A robot picks up a short beam by one side wall and lays it on the floor. This part is the beam's body, 25 mm square outside. Datum: the middle of its length and section.

Printed caps close both ends. Each has a 21.6 mm square plug, 12 mm long, and adds 12.5 mm to the length; the capped beam measures 122 mm. A 2 mm pin enters each plug from above, 40.5 mm from the middle.

The gripper's hook is 4.6 mm wide. It swings up through the inner wall at mid-length, about a pivot 11.5 mm outside that wall and 10.5 mm above the middle. It reaches up to 17.7 mm from that pivot. Closed, it lifts on an edge 7 mm above the middle. The jaw that carries it is 11 mm wide, and its heel then bears on the wall's outside, 2.5 mm below the middle. The robot may stand 1.5 mm off along the beam.

Caps and magnets weigh 22 g; the whole beam may weigh 100 g. It must take 3 N at the hook. Ten a year.

With 22 g gone to caps and magnets, 78 g is left for the tube. Stock square aluminium tube with a 1.5 mm wall has a section of 25² − 22² = 141 mm², so 97 mm of it weighs 37 g. The same tube in steel would weigh 107 g. The 22 mm bore gives the plugs 0.2 mm on each side.

It is sawn to 97 mm, as the two caps add 25 mm. One window is then milled in the inner wall, 8 mm wide and 14 mm high. The width leaves the hook 1.7 mm on each side. It also leaves the jaw's heel 1.5 mm of wall on each side to bear on; with the robot 1.5 mm off, the heel bears on one side only, over 3 mm, so the window must not be wider. The upper edge lies 7 mm above the middle, where the hook lifts. On its way in, the hook's tip passes the outer face at most 3 mm below the middle, so the lower edge at 7 mm leaves it room. The window's corners have a 1.5 mm radius for the cutter, so a hook that stands 1.5 mm off bears on one of them, 0.75 mm lower.

Two 2 mm holes through the top wall, 40.5 mm either side of the middle, take the pins.

CAD program (CadQuery, mm):

```python
"""Beam tube."""

import cadquery as cq

SIDES = (-1, 1)
BEAM_W = 25
BEAM_WALL = 1.5
TUBE_L = 97
CAP_PIN_D = 2
CAP_PIN_Y = 40.5
WINDOW_W, WINDOW_H, WINDOW_R = 8, 14, 1.5  # the jaw's window, in the middle of the inner wall

window = cq.Sketch().rect(WINDOW_W, WINDOW_H).vertices().fillet(WINDOW_R)

tube = (
    cq.Workplane("XZ")
    .rect(BEAM_W, BEAM_W)
    .rect(BEAM_W - 2 * BEAM_WALL, BEAM_W - 2 * BEAM_WALL)
    .extrude(TUBE_L / 2, both=True)
    .copyWorkplane(cq.Workplane("YZ", origin=(-BEAM_W / 2, 0, 0)))
    .placeSketch(window)
    .cutBlind(BEAM_WALL)
    .copyWorkplane(cq.Workplane("XY", origin=(0, 0, BEAM_W / 2)))
    .pushPoints([(0, side * CAP_PIN_Y) for side in SIDES])
    .hole(CAP_PIN_D, BEAM_WALL)
)

result = tube
```
